The crib's body is a cloth bag hung from a rim. You have one quarter-side of it: from the zip at a front corner, round one end, to the middle of the back.

Heights are from the floor, x from the crib's long middle line. The rim's outline is 910 x 523 mm with 190 mm corners, and the cloth hangs 26 mm inside it. It is sewn to the floor at 378 and to padding between 684 and 742. The padding leaves a gap 92 mm wide at the middle of each end, centred on x 0. The mattress top is at 424. The zip runs up the corner 26° round from the front side.

On the front half a stiffening tube's sleeve is sewn on just below 550. An 80 mm wide column stands behind the end, centred on x 0. The child must get air and be seen from both sides. Mesh is sewn behind any opening with a 10 mm lap.

The whole bag carries 120 N. We sew 50,000 of this panel a year.

The panel is 1 mm cloth. It curves only one way, so it is cut flat on a steel-rule die, about 850 x 364 mm, and takes its curve from the rim.

Two windows give air and sight, both with their top at 684, where the padding starts. The back one goes down to 440, a little above the mattress. The front one stops at 550, because the sleeve is sewn just below that.

Between them a solid strip 132 mm wide stays in front of the 80 mm column. It hides the column from the child and runs unbroken from the floor to the top of the cloth. It is wider than the gap in the padding, so 20 mm on either side is sewn to the padding, and through these it carries load where the mesh does not. Beside the strip the windows' lower corners sweep out in curves, which spreads the pull from the strip into the band below instead of starting a tear at a sharp corner. The other four corners, the front window's lower one by the zip and the three upper ones, are rounded to a 10 mm radius, because a tear can start at a square one. Beside the zip about 17 mm of cloth remains to sew the tape to.

The model, in FreeCAD:

```python
"""Near wall. From the near zip to the middle of the back."""

from math import cos, radians, sin, sqrt
import FreeCAD as App
import Part
from FreeCAD import Vector

RIM_W = 523
RIM_L = 910
RIM_R = 190
RIM = (20, 35, 6)
CX, CY = RIM_W / 2 - RIM_R, RIM_L / 2 - RIM_R
JOINT = 26
CLOTH = 1
PAD = 5
PAD_IN = RIM[0] + CLOTH
COT_IN = PAD_IN + PAD
COT_Z, COT_TOP, FOLD_Z, WINDOW_TOP, BACK_SILL_Z = 378, 742, 550, 684, 440  # the front side folds down at FOLD_Z, which is 126 over the mattress; EN 1130 asks 120
PANEL_X = 66
ZIP_BORDER = 6
CORNER_R = 10  # a tear can start at a square corner


def plan(inset):
    """The cot's rounded outline, inset from the rim, over the full height of the cloth."""
    width, length = RIM_W - 2 * inset, RIM_L - 2 * inset
    box = Part.makeBox(width, length, COT_TOP - COT_Z, Vector(-width / 2, -length / 2, COT_Z))
    upright = [e for e in box.Edges if e.BoundBox.ZLength > 1]
    return box.makeFillet(RIM_R - inset, upright)


def bed_side(angle):
    """All that lies on the front side (-x), up to this angle round its two corners."""
    x, y = -CX - 400 * cos(radians(angle)), CY + 400 * sin(radians(angle))
    corners = [(-CX, -CY), (-CX, CY), (x, y), (x, -y), (-CX, -CY)]
    outline = Part.makePolygon([Vector(px, py, COT_Z) for px, py in corners])
    return Part.Face(outline).extrude(Vector(0, 0, COT_TOP - COT_Z))


def band(inset, thickness, beyond):
    """Cloth round the cot, beyond an angle of the front side."""
    return plan(inset).cut(plan(inset + thickness)).cut(bed_side(beyond))


windows = []
for side, sill, flare in ((1, BACK_SILL_Z, 85), (-1, FOLD_Z, 70)):
    x, knee = side * PANEL_X, sill + 1.5 * flare
    knee_point = Vector(x, -RIM_L, knee)
    arc_start = Vector(x, -RIM_L, WINDOW_TOP - CORNER_R)
    arc_end = Vector(x + side * CORNER_R, -RIM_L, WINDOW_TOP)
    inward = CORNER_R * (1 - 1 / sqrt(2))
    arc_middle = Vector(x + side * inward, -RIM_L, WINDOW_TOP - inward)
    sill_end = Vector(x + side * flare, -RIM_L, sill)
    curve = Part.BezierCurve()
    curve.setPoles([
        sill_end,
        Vector(x + side * 10, -RIM_L, sill),
        Vector(x, -RIM_L, sill + flare / 2),
        knee_point,
    ])
    outline = Part.Wire([
        Part.LineSegment(knee_point, arc_start).toShape(),
        Part.Arc(arc_start, arc_middle, arc_end).toShape(),
        Part.LineSegment(arc_end, Vector(side * RIM_W, -RIM_L, WINDOW_TOP)).toShape(),
        Part.LineSegment(Vector(side * RIM_W, -RIM_L, WINDOW_TOP), Vector(side * RIM_W, -RIM_L, sill)).toShape(),
        Part.LineSegment(Vector(side * RIM_W, -RIM_L, sill), sill_end).toShape(),
        curve.toShape(),
    ])
    windows.append(Part.Face(outline).extrude(Vector(0, 2 * RIM_L, 0)))
windows = Part.makeCompound(windows).common(band(RIM[0], 2 * PAD, JOINT + ZIP_BORDER))

# The front window's two corners by the zip; their edges point to the centre of the cot's corner
zip_side = radians(JOINT + ZIP_BORDER)
zip_direction = Vector(cos(zip_side), sin(zip_side), 0)
through_cloth = [
    e for e in windows.Edges
    if isinstance(e.Curve, Part.Line) and e.Curve.Direction.cross(zip_direction).Length < 1e-4
]
windows = windows.makeFillet(CORNER_R, through_cloth)

near_half = Part.makeBox(2 * RIM_W, RIM_L, COT_TOP - COT_Z, Vector(-RIM_W, -RIM_L, COT_Z))
wall = band(COT_IN, CLOTH, JOINT).common(near_half).cut(windows)

result = wall
Part.show(result)
```
